- One of two like, mirrored fingers of a robot gripper that hands objects to people.
- Datum: the finger's pivot; y points to the tip, and the other finger lies toward -x. The plane between them is at x = -21.75.
- Steel sleeve on the pivot: 18 mm across with two flats at x = ±7; bonded in.
- Walls on both sides leave a slot 25.6 mm wide.
- A rubber pad, 4 mm thick, is glued to the gripping face.
- Objects: up to 80 mm wide, gripped as far as 180 mm from the pivot.
- Swing: from 0.5° past straight ahead to 30° outward.
- Force: 50 N at the tip, 100 N at peak.
- No sharp tip; 40 a year.

A printed PA12 finger is light, and it gives a little if it strikes someone. Check its strength first: 42 mm from the pivot it is about 22 mm deep and 24 wide, so 50 N at the tip gives 7,000 / 1,936 = 3.6 MPa, or about 7 at peak. Nylon bears several times that.

The 24 mm width leaves 0.8 mm to the wall on each side. The hub has a radius of 14 mm, with 6.9 mm of material beside each flat. Its hole is 0.15 mm larger all round, for the adhesive.

The gripping face leans inward by 5°, from x = -4 near the hub to -16 at the tip. The tips therefore close first, to about 0.5 mm, and can pick up small things, and the pads stand parallel on an object about 35 mm wide. The back bulges near the hub, where bending is greatest, and thins toward the tip, whose outer corner is rounded to 6 mm. The inner corner and the edges at both sides of the tip's end are rounded to 1 mm. Left sharp, the inner corner would be a bare edge of 68° at x = -16 and y = 182 that leads the whole finger, since the rubber pad ends 1 mm short of it. That would miss the call for no sharp tip on a gripper that reaches toward people. The radius takes 1.5 mm off the gripping face, so the pad's last 0.5 mm stands over a gap of 0.12 mm at most, which the adhesive fills; a radius of 2 mm would leave 2 mm of the pad hanging free. The finger still reaches y = 181.6, past the 180 mm of the grip.

CAD program (CadQuery, mm):

```python
"""Finger. Z is the pivot; the finger points along Y and grips toward -X."""

import cadquery as cq


class HAND:
    base = (76, 48, 18)
    sleeve = 18
    flats = 14


class FINGER:
    wide = 24
    hub = 14
    back = ((14, 0), (19, 48), (-3, 178))
    face = ((-16, 182), (-4, 42))
    edge = 1  # radius at the tip


INSIDE = HAND.base[1] / 2  # from the middle to the gripper's side plates, which stand outside the slot's walls
ROUND = 6  # radius between the back and the tip's end

tip, back = cq.Vector(*FINGER.face[0], 0), cq.Vector(*FINGER.back[-1], 0)
up = cq.Vector(0, 0, 1)
spine = cq.Edge.makeSpline(
    [cq.Vector(*p, 0) for p in FINGER.back],
    tangents=[cq.Vector(0, 1, 0), cq.Vector(-0.2, 1, 0)],
)

# The rounding's centre lies ROUND inside both the back and the tip's end
inward = up.cross((tip - back).normalized())
low, high = spine.paramAt(0.9), spine.paramAt(1)
for _ in range(60):
    u = (low + high) / 2
    start = spine.positionAt(u, mode="parameter")
    centre = start + up.cross(spine.tangentAt(u, mode="parameter")) * ROUND
    depth = (centre - back).dot(inward)
    if depth > ROUND:
        low = u
    else:
        high = u
stop = centre - inward * ROUND
middle = centre + (start + stop - centre * 2).normalized() * ROUND

finger = (
    cq.Workplane("XY")
    .add(spine.trim(spine.paramAt(0), u))
    .toPending()
    .moveTo(start.x, start.y)
    .threePointArc((middle.x, middle.y), (stop.x, stop.y))
    .lineTo(*FINGER.face[0])
    .lineTo(*FINGER.face[1])
    .lineTo(-FINGER.hub, 0)
    .threePointArc((0, -FINGER.hub), (FINGER.hub, 0))
    .wire()
    .extrude(FINGER.wide / 2, both=True)
    .edges("|Z")
    .edges(">Y")
    .fillet(FINGER.edge)  # the foremost corner
)

# Seen along the tip's end, a rounded outline takes off the end's side edges only; it stands 0.02 outside the flat faces
rounded = cq.Sketch().rect(FINGER.wide + 0.04, 200).vertices().fillet(FINGER.edge).reset()
end = (
    cq.Workplane(cq.Plane(origin=tip, xDir=(0, 0, 1), normal=back - tip))
    .center(0, 200 / 2 - 0.02)
    .placeSketch(rounded)
    .extrude(100)
)
finger = finger.intersect(end)

sleeve = (
    cq.Workplane("XY")
    .circle(HAND.sleeve / 2 + 0.15)
    .extrude(INSIDE, both=True)
    .intersect(cq.Workplane("XY").box(HAND.flats + 0.3, 2 * HAND.sleeve, 2 * INSIDE))
)
finger = finger.cut(sleeve)

result = finger
```
